In the lift linkage of a mobile robot, six identical pivots join steel levers to flat links, so 2,400 of these are needed a year. Each is fixed at one end in a 20 mm hole through a 20 mm thick lever. At the other end a 12 mm thick link swings on it through a PTFE bronze bush of 20 mm bore. The most heavily loaded one takes 12.5 kN from the link, always from one side of the lever. The link must stay clear of the lever's face, and must come off for repair while the pivot stays in the lever.

Since the link hangs on one side, the pivot works as a short cantilever. The link's middle is kept 7.5 mm from the lever, so 12.5 kN gives 94 Nm, or about 119 MPa in a 20 mm section. 42CrMo4 hardened to 48 HRC carries that easily and gives the bronze bush a hard surface to run on.

One turned and ground piece does everything. The first 20 mm measure 20.04 mm and are pressed into the lever. A 25 mm collar, 1.5 mm thick, stops the press stroke and spaces the link off the lever. The journal is 19.96 mm and 0.3 mm longer than the link is thick, so the link turns freely. A groove beyond it takes a standard 20 mm circlip: with that off, the link slides away and the pin stays in place.

CAD program (CadQuery, mm):

```python
"""Link pin."""

import cadquery as cq

LEAD = 0.5  # lead-in chamfer of turned pieces
LEVER_T = 20
LINK_T = 12
PIN_D = 20
PIN_COLLAR = 1.5

result = (
    cq.Workplane("XY")
    .circle((PIN_D + 0.04) / 2)
    .extrude(LEVER_T)
    .faces(">Z")
    .workplane()
    .circle(25 / 2)
    .extrude(PIN_COLLAR)
    .faces(">Z")
    .workplane()
    .circle((PIN_D - 0.04) / 2)
    .extrude(LINK_T + 0.3)
    .faces(">Z")
    .workplane()
    .circle(19 / 2)
    .extrude(1.3)  # DIN 471 groove
    .faces(">Z")
    .workplane()
    .circle((PIN_D - 0.04) / 2)
    .extrude(3)
    .faces("<Z or >Z")
    .edges()
    .chamfer(LEAD)
)
```
